Job: close the underside of the space that holds the live incoming contacts of a 600 V switch, so that no finger gets up to them from below and no arc gets down to the earthed steel there.

The barrier lies level. Measure from the mounting pan's face behind the rotor axis, x right, y to the front.

- The pan has slots 34 × 2.7 at x 60 and x 152. Behind it 16 is free. The pan ends at x 180; from there on the lined rear wall lies 18 behind its face.
- A front shield's inner face lies at y 194, with a slot 38 × 4 at x 152.
- The guard that closes the left side stands at x 58 to 60.
- A rotor bush 50 across turns at x 0, y 125, level with the barrier.
- The end wall is at x 340.

It should go in without fastenings of its own. Quantity: 1,500 a year, indoors.

Slots on both sides suggest a flat sheet with tabs, trapped once the shield is on. GPO-3 laminate at 2.4 enters the pan's 2.7 slots with 0.3 of play and stands up to arc gas. It is routed.

The sheet is 194 deep, exactly from pan to shield. It starts at x 38, which clears the bush by 13 and still runs 20 past the guard, so that corner is closed. It ends at x 332, 8 short of the end wall: less than a finger. Past the pan's end, from x 180 to 332, a straight rear edge would leave an 18 gap to the lining. A 12 finger goes through that, and so does an arc. So from x 183 to its right end the sheet reaches 16 further back, 210 deep in all, which leaves 2 to the lining and 3 beside the pan. A finger passes neither, and a fault arc is too thick for them; a little hot gas can still seep through. The router's radius in the corner takes 2 of the 3 and stays 1 clear of the pan.

Two tabs at the rear and one at the front are 30 wide and 8 long. They pass right through pan and shield and stay well inside the 16 behind the pan. A router leaves 2 mm radii at each tab's root; 30 plus two radii just fills the 34 slot, so the edge seats flat on the pan.

The model, in build123d:

```python
"""Floor barrier."""

from build123d import *

UP = Vector(0, 0, 1)
ROUTED_R = 2  # inside corners of the laminates
BASE_H = 50
BARRIER_T = 2.4
POST_H = 75
SHIELD_XS, SHIELD_TAB, TAB_L, TAB_H = (48, 332), 152, 30, 8
FLOOR_TABS = (60, SHIELD_TAB)
WING_X, WING_L = 183, 16  # past the pan's end the sheet reaches back to the lined wall
CHUTE_H = 144


def facing(way, points):
    """Places whose z axis points that way."""
    return [Plane(Vector(point), z_dir=way).location for point in points]


def holes(way, d, points, reach=8):
    """Round holes in the piece being built, to both sides of each point."""
    with Locations(*facing(way, points)):
        Cylinder(d / 2, 2 * reach, mode=Mode.SUBTRACT)


xs = (SHIELD_XS[0] - 10, SHIELD_XS[1])
pan_tabs = FLOOR_TABS
shield_tabs = [SHIELD_TAB]

depth = BASE_H + CHUTE_H
with BuildPart() as barrier:
    with BuildSketch() as outline:
        Polygon((xs[0], 0), (WING_X, 0), (WING_X, -WING_L), (xs[1], -WING_L), (xs[1], depth), (xs[0], depth), align=None)
        with Locations(*[(x, 0) for x in pan_tabs], *[(x, depth) for x in shield_tabs]):
            Rectangle(TAB_L, 2 * TAB_H)
        fillet(outline.vertices(), ROUTED_R)
    extrude(amount=BARRIER_T / 2, both=True)
    holes(UP, 41, [(0, BASE_H + POST_H, 0)])

result = barrier.part
```
